To find the zero of a robot's tool flange, an M8 × 1 gauge cartridge with an 11 mm hexagon must be held square to the flange's rim, pointing at the axis. Distances are from that axis and from the front face of the fixed nose cover. The rim turns at a radius of 35 mm and has its zero notch 10 mm in front of the cover; the cartridge must seat 11 mm outside the rim. Two M5 screws of the cover can be shared: they lie 50.8 mm from the axis, measured toward the gauge, and 21 mm to either side. Tools up to 82 mm across begin 26 mm in front of the cover. The load is a fitter's hand on a small spanner, close to welding spatter. 800 a year will be built.

Two flat faces at right angles do the work: one lies on the nose cover and one seats the cartridge. That is a constant L section, so the holder is sawn 52 mm long from a 6061 extrusion and needs only holes and one spot face.

The foot is 4 mm thick and takes the two shared screws in 5.5 mm holes. It ends 6 mm from the gauge's axis. Left plain, it would stop the hexagon's corners, at 6.35 mm, and be 2 mm too close for a socket spanner, which needs a radius of about 8 mm. The foot therefore has an 18 mm spot face on the gauge's axis, cut down to the gauge's seat; 1 mm of the foot's thickness remains behind it. The block beside the foot is 9 mm thick, from 46 mm down to 37 mm off the axis. The cartridge therefore seats 11 mm from the rim, its thread has the full 9 mm, and 2 mm of air remains above the turning flange. The block stands 17 mm out from the cover. This leaves 3 mm of metal in front of the gauge's thread and 9 mm to the nearest tool. The holes are drilled and tapped in a jig, which sets the gauge over the notch.

The part in FreeCAD (millimetres):

```python
"""Gauge holder. The flange turns about the x axis; the nose cover's front face is at x = 114, and the gauge is on the -y side."""

import math
import FreeCAD as App
import Part
from FreeCAD import Vector

HAND = 140
CLEARANCE = {3: 3.4, 4: 4.5, 5: 5.5, 6: 6.6, 8: 9, 10: 11, 12: 13.5}
NOSE_FACE = 104
NOSE_COVER = 10
NOSE_CIRCLE = 110


def polar(r, angle):
    return r * math.cos(math.radians(angle)), r * math.sin(math.radians(angle))


def circle(d, count, start=0):
    """Spots evenly spaced on a pitch circle."""
    return [polar(d / 2, start + 360 * k / count) for k in range(count)]


NOSE_SCREWS = circle(NOSE_CIRCLE, 8, 22.5)
A6_GAUGE = Vector(HAND - 16, -46, 0)
HOLDER_FOOT, HOLDER_WIDTH = NOSE_FACE + NOSE_COVER, 52
GAUGE_HOLDER = [(HOLDER_FOOT, -56), (HOLDER_FOOT + 4, -56), (HOLDER_FOOT + 4, A6_GAUGE.y), (HAND - 9, A6_GAUGE.y), (HAND - 9, -37),
                (HOLDER_FOOT, -37)]

points = [Vector(x, y, -HOLDER_WIDTH / 2) for x, y in GAUGE_HOLDER]
holder = Part.Face(Part.makePolygon(points + points[:1])).extrude(Vector(0, 0, HOLDER_WIDTH))

cuts = [Part.makeCylinder(CLEARANCE[5] / 2, 4, Vector(HOLDER_FOOT, y, z), Vector(1, 0, 0)) for y, z in NOSE_SCREWS[3:5]]
cuts.append(Part.makeCylinder(8 / 2, 9, A6_GAUGE, Vector(0, 1, 0)))  # M8 x 1
cuts.append(Part.makeCylinder(18 / 2, 11, A6_GAUGE, Vector(0, -1, 0)))  # lets the hexagon and its socket spanner past the foot
for cut in cuts:
    holder = holder.cut(cut)

result = holder.removeSplitter()
Part.show(result)
```
